Twenty of these axles a year drive the rear wheels of a greenhouse harvesting trolley. From the trolley's mid-plane, two bearings of 20 mm bore stand at 190 mm on either side, and a toothed pulley of 20 mm bore lies from 128 to 156 mm on one side. The wheel hubs have 18 mm bores from 278 to 333 mm at both ends and must be held on endwise; pulley and hubs all have 6 mm keyways, the torque is 8 N m with peaks of 20, each wheel bears 200 N at 354 mm, and wet floors and damp air are normal.

Ground 20 mm bar of stainless 303 fits bearings and pulley as it comes, so the lathe touches only the ends. There the bar steps down to 17.98 mm at 278 mm, and the shoulder locates each hub. The axle is 664 mm long and ends 1 mm inside each hub. An M8 thread in each end takes a screw and cap that pull the hub against its shoulder.

Three keyseats, 3.5 mm deep, are milled for 6 mm keys: 32 mm long at the hubs and 25 mm at the pulley.

The wheels bend the bar with 200 N x 164 mm = 33 N m, and this moment stays constant between the bearings. The weakest section is therefore the pulley's keyseat, where it gives about 51 MPa before any notch effect. That leaves room for the notch, the belt's pull and torque peaks.

The model, in CadQuery:

```python
"""Drive axle."""

import cadquery as cq

GAUGE, PIPE_D, PIPE_PLAY = 550, 51, 2.5
ROLLER_L = 81
FLANGE_T = 12
ROLLER_X = GAUGE / 2 + PIPE_D / 2 + PIPE_PLAY - ROLLER_L
COLLAR_T = 8
WEB_T = 10
COLLAR_Z = ROLLER_L + FLANGE_T
WEB_Z = COLLAR_Z + COLLAR_T
HUB_L = WEB_Z + WEB_T
AXLE_D, AXLE_END_D, AXLE_SEAT = 20, 18, 55
AXLE_HALF = ROLLER_X + HUB_L - 1
AXLE_SHOULDER = ROLLER_X + HUB_L - AXLE_SEAT
AXLE_TAP = 18
KEY_W = 6
KEY_SEAT = 3.5
HUB_KEY_X, HUB_KEY_L, PULLEY_KEY_L = AXLE_HALF - 28, 32, 25  # keys to DIN 6885 A, 6 x 6
PULLEY_X = 128
PULLEY_L = 28
PITCH = {1.6: 0.35, 2.5: 0.45, 3: 0.5, 4: 0.7, 5: 0.8, 6: 1, 8: 1.25, 10: 1.5, 12: 1.75, 16: 2}
BOTH = (-1, 1)


def turned(profile):
    """Revolves a profile of (diameter, z) points."""
    points = [(d / 2, z) for d, z in profile]
    return cq.Workplane("XZ").polyline(points).close().revolve(360, (0, 0, 0), (0, 1, 0))


def tapped(m, depth, z, way):
    """A blind thread, its core drilled three pitches deeper."""
    end = cq.Workplane("XY", origin=(0, 0, z))
    thread = end.circle(m / 2).extrude(way * depth)
    core = end.circle(round(m - PITCH[m] + 0.01, 1) / 2).extrude(way * (depth + 3 * PITCH[m]))
    return thread.union(core)


def key_shape(width, length, x, z):
    """A key or its seat on a shaft along z, from x outward."""
    return cq.Workplane("YZ", origin=(x, 0, z)).slot2D(length, width, 90).extrude(width)


AXLE_KEYWAYS = [(s * HUB_KEY_X, HUB_KEY_L, AXLE_END_D) for s in BOTH] + [(PULLEY_X + PULLEY_L / 2, PULLEY_KEY_L, AXLE_D)]


def make_drive_axle():
    end = [(AXLE_D, AXLE_SHOULDER), (AXLE_END_D - 0.02, AXLE_SHOULDER), (AXLE_END_D - 0.02, AXLE_HALF - 1), (AXLE_END_D - 2, AXLE_HALF), (0, AXLE_HALF)]
    axle = turned(end + [(d, -z) for d, z in end[::-1]])
    for z, length, d in AXLE_KEYWAYS:
        axle = axle.cut(key_shape(KEY_W, length, d / 2 - KEY_SEAT, z))
    for s in BOTH:
        axle = axle.cut(tapped(8, AXLE_TAP, s * AXLE_HALF, -s))
    return axle


result = make_drive_axle()
```
